- Ties the two sides of a robot's upper frame and rests it on the base. One piece serves front and rear; six a year.
- Datum: middle of the beam, on its underside.
- Below: two supporting tabs, bolted at 207 mm to each side.
- Above: two 30 mm square posts, centred 243 mm to each side, their feet 30 mm above the datum.
- Also attached: a knee brace 66 mm off centre on the outer vertical face, a drip tray on top at 120 each side, a scanner's bracket on the front beam at 22 each side, and two actuator hangers under the rear one at 38 each side.
- Rear beam, worst case: about 500 N down on each post, or two upward pushes of 750 N, 13.5 mm each side of the middle.
- Indoor halls and dry streets.

So many small things bolt on, and differently at front and rear, that a beam with a slot in every face saves both drilling and a second part. I use 30 mm slot 8 profile, sawn to 516 mm, which ends flush with the posts' outer faces.

The actuator's push is the hard case. Between the tabs it bends the beam with 750 N x 193.5 mm = 145 N m. The section's modulus is about 2,100 mm³, so the stress is near 69 MPa, well within 6063-T6.

Only two holes are needed, 243 from the middle. Each is 9 mm for an M8 screw that goes up into a post's core. The head sits in a 14 mm counterbore, 9 deep, so it bears on the solid core at the slot's bottom and not on the thin lips. The posts' load enters 36 mm outside the tab bolts, and that short arm costs under 10 MPa. The bar is anodised.

CAD program (CadQuery, mm):

```python
"""Cross beam. It is drawn along z, from the middle of one sawn end; +x points down, so the brief's datum lies at (15, 0, 258)."""

import cadquery as cq

# Slotted aluminium profile, slot 8 at 30 mm
opening, lip, wide, straight, deep, core = 8.2, 2.2, 16.5, 5.3, 9, 6.8
hole, head = 9, 14
FRAME = 30
FRAME_Y = 243
length = 2 * FRAME_Y + FRAME

h = FRAME / 2
half = [(h + 1, opening / 2), (h - lip, opening / 2), (h - lip, wide / 2), (h - straight, wide / 2), (h - deep, wide / 2 - deep + straight)]
groove = cq.Workplane("XY").polyline([(x, -y) for x, y in half[::-1]] + half).close().extrude(length)

piece = (
    cq.Workplane("XY")
    .rect(FRAME, FRAME)
    .extrude(length)
    .edges("|Z")
    .fillet(FRAME / 15)
)
for a in (0, 90, 180, 270):
    piece = piece.cut(groove.rotate((0, 0, 0), (0, 0, 1), a))

bores = (
    cq.Workplane("XY")
    .circle(core / 2)
    .rarray(FRAME - 7, FRAME - 7, 2, 2)
    .circle(1.8)
    .extrude(length)
)
piece = piece.cut(bores)

# Screws through the beam, with the heads sunk in the +x side
result = (
    piece.copyWorkplane(cq.Workplane("YZ", origin=(h, 0, 0)))
    .pushPoints([(0, h), (0, length - h)])
    .cboreHole(hole, head, deep)
)
```
